- Glowing wall at the back of a slot that runs round a robot's base; it shows people what the robot is doing. Two equal halves, the second turned half a turn. 400 a year.
- Datum: base centre, x right, front at -y. This half covers the front and ends at y = 0, with a 1 mm seam.
- The slot is 49.5 mm high, between two flat plastic covers whose edges lie at about x ±244 and y -369.
- The wall is glued to the lower cover.
- Blue LED bars, 260 mm long, 10 mm wide and 3 mm high, lie on the lower cover behind it, their outer faces at y -324 and x ±220. The front one runs from x -155 to 105, the side ones from y -130 to 130. The robot has four, of 2 W each at 12 V; their 2 A fuse also feeds its eyes.
- A laser scanner's head, 50 mm across, stands in the slot at (180, -310). It must turn freely and see as far round as possible.
- No load but wiping and stray fingers.
- The light should look even, not like a row of dots.

Opal acrylic spreads the LEDs' light and can be wiped. The wall curves in one direction only, so I cut a flat strip by laser and bend it hot over a form; no mould is needed.

The strip is 3 mm thick and 49 mm high. At the slot's full 49.5 mm, nothing would be left for the glue under it or for the laser's tolerance. Its outer face runs at x ±226 and y -328, which leaves 1 mm to the front LED bar and 3 mm to the side one. The covers overhang it by 18 mm at the sides and about 40 mm in front, so knocks land on them first.

At the scanner's corner the wall steps back along a 45 degree face, cut 108 mm off the corner. That face passes 31 mm from the scanner's axis, so the head has 6 mm of air. The scanner sees about 230 degrees past it.

The other front corner is a plain bend of 60 mm inside radius. Turned half a turn, the same piece makes room for a second scanner at the opposite corner.

The four bars can't light the wall evenly. They leave 242 mm of wall without lamps at the plain front corner and 253 mm at the scanner's, and the front lamps sit only about 6 mm behind the wall, where widely spaced ones show as dots. So I ask the lights' designer to replace the bars with LED strip of at least 240 lamps a metre and 8 to 10 mm wide, laid in pieces along the whole foot of the wall, corners too, 1 mm behind it. Its lamps are then about 4 mm apart, less than their distance from the wall, and the wall itself needs no change for them. Both halves together take 2 m of it. Common strip of that kind, at about 19 W a metre, would draw 3.2 A and blow the 2 A fuse, so it must be a kind that draws no more than 4 W a metre, 8 W in all like the four bars. The glow will still fade from foot to top; a lit sample must show whether that is even and bright enough.

The model, in FreeCAD:

```python
"""Light band. Half the lit wall; it steps back behind the scanner. Here z = 0 is the top of the lower cover, 244.5 above the floor."""

import math
import FreeCAD as App
import Part
from FreeCAD import Vector

WALL = 2.5
SEAM = 1
LIGHT_X, LIGHT_Y, LIGHT_R, LIGHT_CUT, LIGHT_TOP, LIGHT_T = 226, 328, 60, 108, 294, 3  # the lit wall of the scanner slot
DECK_TOP = 242
LEDGE_TOP = DECK_TOP + WALL
LIGHT_PLAY = 0.5  # of the slot's height, left for the glue and the laser's tolerance
Z = Vector(0, 0, 1)


def strip(points, t, radius):
    """The section of a bent strip. The points are the corners of one face, and the strip's thickness lies to their left; radius is the inside one, or a list of them."""
    p = [Vector(x, y, 0) for x, y in points]
    radii = radius if isinstance(radius, list) else [radius] * (len(p) - 2)
    ways = [(b - a).normalize() for a, b in zip(p, p[1:])]
    left = [Z.cross(w) for w in ways]
    edges = []
    for off in (0, t):
        start = p[0] + left[0] * off
        for k, inside in enumerate(radii):
            turn = math.atan2(ways[k].cross(ways[k + 1]).z, ways[k].dot(ways[k + 1]))
            r = inside + (t - off if turn > 0 else off)
            corner = p[k + 1] + (left[k] + left[k + 1]) * (off / (1 + math.cos(turn)))
            reach = r * math.tan(abs(turn) / 2)
            a, b = corner - ways[k] * reach, corner + ways[k + 1] * reach
            centre = a + left[k] * math.copysign(r, turn)
            middle = centre + (corner - centre).normalize() * r
            edges += [Part.LineSegment(start, a).toShape(), Part.Arc(a, middle, b).toShape()]
            start = b
        edges.append(Part.LineSegment(start, p[-1] + left[-1] * off).toShape())
    edges += [Part.LineSegment(p[k], p[k] + left[k] * t).toShape() for k in (0, -1)]
    return Part.Face(Part.Wire(Part.sortEdges(edges)[0]))


path = [(-LIGHT_X, -SEAM / 2), (-LIGHT_X, -LIGHT_Y), (LIGHT_X - LIGHT_CUT, -LIGHT_Y), (LIGHT_X, LIGHT_CUT - LIGHT_Y), (LIGHT_X, -SEAM / 2)]
band = strip(path, LIGHT_T, [LIGHT_R, 30, 30]).extrude(Z * (LIGHT_TOP - LEDGE_TOP - LIGHT_PLAY))

result = band
Part.show(result)
```
